- Lower cover of a drone's round hub. It keeps rain and spray off the circuit board above and carries a 45 g radio, 56 × 38 × 9 mm.
- Datum: hub centre in the seam plane, z up, y to the tail. The upper cover's rim is 304 mm across. The hub's lower plate is 278 mm across, and the screw heads under it reach z = -27.7.
- Fixing: four M3 spacers end at (±36, ±36), z = -53.6.
- Six rubber rings, 52 mm outside, stand round the arm sockets at radius 158, every 60° from the x axis, centred on the seam plane. The cover closes on them.
- Passing through: leg sockets 34 × 28 at (±88, ±77); 12 mm tubes at (±100, -23); a bracket 40 wide from y = 98 to 128.
- Cables: (44, -17), (0, 46), (±110, 14), and two of 5 mm at (±17.5, 90.5). A push button is at (32, -120).
- Stay within radius 180 and above z = -60.
- Outdoors, sun and rain, -10 to +40 °C. 200 a year.

This is a large, shallow, lightly loaded shell, and 200 a year don't pay for an injection mould over 320 mm across. It is vacuum formed from ASA, which stands sunlight, with a 2 mm wall. The rim has 3° of draft so that it leaves the form.

The floor is flat over 112 mm, which takes in all four spacers and the radio. From there the skin rises to the 304 mm rim and stops 0.6 mm short of the seam plane, so the two covers don't fight. Six half-round cowls run out to radius 162. Their inner radius of 25.5 mm squeezes the 26 mm rings by 0.5 mm.

The openings are trimmed afterwards, with 2 mm round the leg sockets and the bracket. The 5 mm cables pass the sloping part, so their 9 mm holes are drilled square to the skin and grommets sit flat. At y = 90.5 only 1.2 mm of skin would be left between each of these holes and the bracket's opening, less than the wall's thickness, and it could tear in drilling or when a cable pulls. So both holes lie 2.5 mm nearer the nose, at y = 88, which leaves 3.7 mm; the cables bend that far. Two 4 mm holes in the floor let water out.

The part in CadQuery (millimetres):

```python
"""Belly."""

import math
import cadquery as cq

ARMS, ARM_STEP = 6, 60


def corners(x, y, at=(0, 0)):
    return [(at[0] + i * x, at[1] + j * y) for i, j in ((1, 1), (-1, 1), (-1, -1), (1, -1))]


PLATE_T = 3.04
DECK_Z = 311
BELOW_Z = DECK_Z - PLATE_T
INLET_POLES = 6.5
INLETS = [(24, 88), (-24, 88)]
LINK_AT = [(x - math.copysign(INLET_POLES, x), y) for x, y in INLETS]
BELLY_POST = 20
SWITCH_AT = (32, -120)
BOARD_T = 1.6
BOARD_POST = 6
PDB_HOLES = corners(36, 36)
PDB_Z = BELOW_Z - BOARD_POST  # its parts face down
PDB_PLUGS = {"controller": (0, -55), "backup": (-15, -44), "right receiver": (44, 10), "left receiver": (-44, 10), "radio": (0, -33), "radar": (44, -17), "camera": (0, 46)}
WALL, SEAM_Z, SEAM_GAP = 2, 334, 0.6
BELLY_FLOOR = PDB_Z - BOARD_T - BELLY_POST
BELLY_SEAT = BELLY_FLOOR - WALL - SEAM_Z
BELLY_ROWS = [(152, 0), (151, -13), (147, -25), (138, -31), (123, -35), (100, -46), (80, -52), (56, BELLY_SEAT)]
COWL_END = 162
COWL_R = 27.5
COWL_ROOT = 115
BELLY_COWL_FLARE, COWL_LIP = 2, 8
BELLY_SLOTS, BELLY_SLOT = [(110, 14), (-110, 14)], (28, 7)  # receivers' cables
BELLY_PORTS, BELLY_PORT_D = [PDB_PLUGS["radar"], PDB_PLUGS["camera"]], 12  # radar's and camera's cables
BELLY_DRAINS = [(0, -46), (-44, -17)]
DRAIN_D = 4
LINK_PORT = 9
LINK_PORT_Y = 88  # leaves 3.7 of skin to the bracket's opening
LEG_Y = 77
BLOCK_X = 88
BLOCK_L = 34
BLOCK_W = 28
HANG_Y = -23
CRADLE_D = 12
CRADLE_X = 100
HOOK_W = 40
HOOK_START = 98
HOOK_WEB = 128


def inset(rows, wall):
    """The rows of a dome's inner skin."""
    inner = []
    for k, (r, z) in enumerate(rows):
        (r0, z0), (r1, z1) = rows[max(k - 1, 0)], rows[min(k + 1, len(rows) - 1)]
        run, up = math.hypot(r1 - r0, z1 - z0), math.copysign(1, rows[-1][1])
        last = k == len(rows) - 1
        inner.append((r - wall, z) if k == 0 else (r, z - up * wall) if last else (r - wall * abs(z1 - z0) / run, z - up * wall * abs(r1 - r0) / run))
    return inner


def dome(rows, skirt=0, draft=3):
    """Dome under a smooth curve through the rows; skirt carries it on past the rim."""
    up, lean = math.copysign(1, rows[-1][1]), math.tan(math.radians(draft))
    foot = [(rows[0][0] + skirt * lean, -up * skirt)] * bool(skirt)
    return (
        cq.Workplane("XZ")
        .spline(rows, tangents=[(-lean, up), (-1, 0)], scale=False)
        .polyline([(0, rows[-1][1]), (0, -up * skirt), *foot], includeCurrent=True)
        .close()
        .revolve(360, (0, 0), (0, 1))
        .rotate((0, 0, 0), (0, 0, 1), ARM_STEP / 2)
    )


CRADLE_ENDS = [(CRADLE_X, HANG_Y), (-CRADLE_X, HANG_Y)]


def cowl_section(wall, flare, end):
    return cq.Workplane("XY").polyline([(COWL_ROOT, 0), (end, 0), (end, COWL_R - wall), (COWL_END - COWL_LIP, COWL_R - wall), (COWL_ROOT, COWL_R + flare - wall)]).close()


def belly_form(wall=0, skirt=0, end=COWL_END):
    """A dome with a cowl over each arm socket."""
    cowl = cowl_section(wall, BELLY_COWL_FLARE, end).revolve(180, (0, 0), (-1, 0))
    if skirt:
        cowl = cowl.union(cowl_section(wall, BELLY_COWL_FLARE, end).extrude(skirt).mirror("XZ", union=True))
    form = dome(inset(BELLY_ROWS, wall) if wall else BELLY_ROWS, skirt)
    for k in range(ARMS):
        form = form.union(cowl.rotate((0, 0, 0), (0, 0, 1), k * ARM_STEP))
    return form


def belly_openings(depth):
    return (
        cq.Workplane("XY")
        .pushPoints(corners(BLOCK_X, LEG_Y))
        .rect(BLOCK_L + 4, BLOCK_W + 4)
        .pushPoints([(0, (HOOK_START + HOOK_WEB) / 2)])
        .rect(HOOK_W + 4, HOOK_WEB - HOOK_START + 4)
        .extrude(depth)
        .edges("|Z")
        .fillet(3.5)
        .pushPoints([(x - math.copysign(2, x), y) for x, y in CRADLE_ENDS])
        .slot2D(CRADLE_D + 7, CRADLE_D + 3)
        .pushPoints(BELLY_SLOTS)
        .slot2D(*BELLY_SLOT)
        .pushPoints([*BELLY_PORTS, SWITCH_AT])
        .circle(BELLY_PORT_D / 2)
        .pushPoints([*PDB_HOLES, *BELLY_DRAINS])
        .circle(DRAIN_D / 2)
        .extrude(depth)
    )


def belly_port(x, y):
    """A place on the belly's sloping skin; z points inward."""
    r = math.hypot(x, y)
    (r0, z0), (r1, z1) = next(pair for pair in zip(BELLY_ROWS, BELLY_ROWS[1:]) if pair[1][0] <= r)
    slope = (z0 - z1) / (r0 - r1)
    return cq.Plane(origin=(x, y, z1 + (r - r1) * slope), xDir=(x, y, r * slope), normal=(-slope * x, -slope * y, r))


LINK_PORTS = [belly_port(x, LINK_PORT_Y) for x, _ in LINK_AT]

belly = belly_form().cut(belly_form(WALL, 1, COWL_END + 1))
belly = belly.cut(belly_openings(BELLY_ROWS[-1][1] - 1))
for port in LINK_PORTS:
    belly = belly.cut(cq.Workplane(port).circle(LINK_PORT / 2).extrude(3 * WALL, both=True))
belly = belly.cut(cq.Workplane("XY", origin=(0, 0, -SEAM_GAP)).rect(3 * COWL_END, 3 * COWL_END).extrude(SEAM_GAP + 1))

result = belly
```
